Under a slewing column sit a bearing locknut and a rotary air union. They need a cover that comes down together with the air reservoir below it.

- Datum: the column's axis, at the top of the reservoir's lid.
- Lid: 114.3 mm across, with a locating spigot 105.9 mm across and 5 mm high; joined permanently.
- Column: spigot 105.9 mm across from 107 to 122 mm up, then a 114.3 mm shoulder; must slide off.
- Inside: locknut 80 mm across, 95 to 112 mm up; union 40 mm across, up to 77 mm.
- Air hose leaves the union 47 mm up, towards the rear, through a 24 mm rubber sleeve.
- A fitter must see locknut and union without taking anything off, from 40° to one side of straight ahead.
- Flat plates stand 88 mm from the axis on both sides.
- It carries no load from the arm. 60 a year.

With no load to carry, the cover only has to fit its two spigots. Stock tube of 114.3 x 3.6 mm in S235 has a 107.1 mm bore. That leaves 1.2 mm of play on the diameter, so it slides on and off the column by hand and still centres itself on the lid for welding. Outside it runs flush with both neighbours.

It is sawn to 122 mm and ends at the column's shoulder, overlapping the spigot by 15 mm. The locknut has 13.5 mm of room all round.

Two holes are drilled, each through one wall. The rear one is 24 mm across for the hose sleeve. The window is 40 mm across and centred 84 mm up, so it spans 64 to 104 mm and shows the union's top and the locknut's lower edge together.

The part is painted after welding.

The part in build123d (millimetres):

```python
"""Skirt. Covers the locknut and the rotary union."""

from build123d import *

SPINDLE_END = 1745
HOUSING_Z = (1765, 1990)
HOUSING_SPIGOT = 15
COLUMN_D, COLUMN_WALL = 114.3, 3.6
TANK_Z = (1305, 1650)
TANK_LID = 8
UNION_PORT_Z = SPINDLE_END - 40
SKIRT_HOLE = 24
WINDOW_Z, WINDOW_D, WINDOW_ANGLE = 1742, 40, -40  # for looking at the locknut and the union
RIGHT = Rot(0, 90, 0)
LEFT = Rot(0, -90, 0)
HIGH = (Align.CENTER, Align.CENTER, Align.MAX)


def drill(d, depth, *mouths, point=False):
    """Holes that go in along -z of each mouth; a blind one ends in the drill's point."""
    with Locations(*mouths):
        Cylinder(d / 2, depth, align=HIGH, mode=Mode.SUBTRACT)
        if point:
            with Locations((0, 0, -depth)):
                Cone(0, d / 2, 0.3 * d, align=HIGH, mode=Mode.SUBTRACT)


def lathe(start, outside, inside=(), edge=0.5):
    """Revolves steps about z. Each (d, z) runs at that diameter up to z; outer corners get a lead-in chamfer."""
    def stairs(steps):
        levels = [start, *[z for _, z in steps]]
        return [Vector(d / 2, z) for k, (d, _) in enumerate(steps) for z in levels[k:k + 2]]
    ring, points = stairs(outside) + stairs(inside or [(0, outside[-1][1])])[::-1], []
    for a, b, c in zip(ring[-1:] + ring, ring, ring[1:] + ring[:1]):
        broken = edge and b.X and (b - a).cross(c - b).Z > 0 and min((b - a).length, (c - b).length) > 2.4 * edge
        points += [b + (a - b).normalized() * edge, b + (c - b).normalized() * edge] if broken else [b]
    with BuildSketch(Plane.XZ, mode=Mode.PRIVATE) as half:
        Polygon(*[(p.X, p.Y) for p in points], align=None)
    revolve(half.sketch, Axis.Z)


def tube(d, wall, start, end):
    lathe(start, [(d, end)], [(d - 2 * wall, end)], edge=0)


foot = TANK_Z[1] + TANK_LID
with BuildPart() as skirt:
    tube(COLUMN_D, COLUMN_WALL, 0, HOUSING_Z[0] + HOUSING_SPIGOT - foot)
    drill(SKIRT_HOLE, COLUMN_D / 2, Pos(-COLUMN_D / 2, 0, UNION_PORT_Z - foot) * LEFT)
    drill(WINDOW_D, COLUMN_D / 2, Rot(0, 0, WINDOW_ANGLE) * Pos(COLUMN_D / 2, 0, WINDOW_Z - foot) * RIGHT)

result = skirt.part
```
